The stator of a 2 hp motor, built 2,000 times a year, needs a body that holds it true to the rotor across a 0.35 mm air gap and carries its heat to the fan's air. Measured from the gearbox end, the stator core, 158.09 mm in diameter, sits from 41 to 151 mm; end shields with 158.45 mm spigots, 5 mm deep, close the body at 0 and 248 mm, drawn together by four M5 bolts that run inside on a 149 mm circle. On one side, a conduit box curved to a 165.1 mm diameter takes four M5 screws, 14 mm to either side of the centre line at 158 and 205 mm, the motor leads pass a grommet for a 16 mm hole at 192 mm, and an M5 earth stud with a 10 mm washer needs bare metal at 213 mm; the body also reacts 8.1 N m.

The air gap of 0.35 mm depends on the shields and the core sharing one axis. The shell is therefore rolled from 5 mm S235 plate and seam welded, then its registers and core seat are turned. A rolled tube needs no casting pattern.

The 158.5 mm registers are H7 and position the shields. The front one is 37 mm long, so the core slides in freely before it meets its 158 mm seat, where a 1.45 mm step stops it. The 0.09 mm press fit holds the core against the torque and gives close contact for heat. Its hoop stress is at most 0.09 / 158 x 210,000 = 120 MPa, half the steel's yield.

Elsewhere the full 5 mm wall remains. It clears the through bolts by 0.55 mm, so it could hardly be thicker inward, and it gives the M5 screws their thread.

The earth stud's 12 mm spot face is 0.4 mm deep. The curve falls 0.2 mm over its width, so the washer lies wholly on flat metal.

The model, in CadQuery:

```python
"""Motor shell. z runs toward the fan from the motor's mounting face; the shell's gearbox end lies at z = 34."""

import cadquery as cq

SHELL_D = 165.1
SHELL_T = 5
SHELL_BORE = 158
REGISTER = 158.5
SHELL_FROM = 34
SHELL_TO = 282
CORE_FROM = 75
CORE_L = 110
BOX_AT = 206
BOX_SCREW_X = 14
BOX_SCREW_Y = (14, -33)
LEAD_Y = -20
LEAD_HOLE = 16
EARTH_Y = -41
EARTH_Z = SHELL_D / 2 - 0.4
EARTH_SPOT_D = 12

BOX_HOLES = [(s * BOX_SCREW_X, y) for y in BOX_SCREW_Y for s in (1, -1)]
CORE_TO = CORE_FROM + CORE_L
SHELL = [
    (REGISTER / 2, SHELL_FROM + 0.5),
    (REGISTER / 2 + 0.5, SHELL_FROM),
    (SHELL_D / 2, SHELL_FROM),
    (SHELL_D / 2, SHELL_TO),
    (REGISTER / 2 + 0.5, SHELL_TO),
    (REGISTER / 2, SHELL_TO - 0.5),
    (REGISTER / 2, SHELL_TO - 8),
    (SHELL_D / 2 - SHELL_T, SHELL_TO - 8),
    (SHELL_D / 2 - SHELL_T, CORE_TO),
    (SHELL_BORE / 2, CORE_TO),
    (SHELL_BORE / 2, CORE_FROM - 2),
    (REGISTER / 2, CORE_FROM - 4),
]
UNDER_BOX = cq.Plane(origin=(0, 0, BOX_AT), xDir=(1, 0, 0), normal=(0, 1, 0))  # the box's axes, in the motor

shell = cq.Workplane("XZ").polyline(SHELL).close().revolve(360, (0, 0, 0), (0, 1, 0))

lead_hole = cq.Workplane(UNDER_BOX).center(0, LEAD_Y).circle(LEAD_HOLE / 2).extrude(SHELL_D)
screw_holes = cq.Workplane(UNDER_BOX).pushPoints([(0, EARTH_Y), *BOX_HOLES]).circle(5 / 2).extrude(SHELL_D)
earth_spot = (
    cq.Workplane(UNDER_BOX)
    .workplane(offset=EARTH_Z)
    .center(0, EARTH_Y)
    .circle(EARTH_SPOT_D / 2)
    .extrude(SHELL_D)
)

result = shell.cut(lead_hole).cut(screw_holes).cut(earth_spot)
```
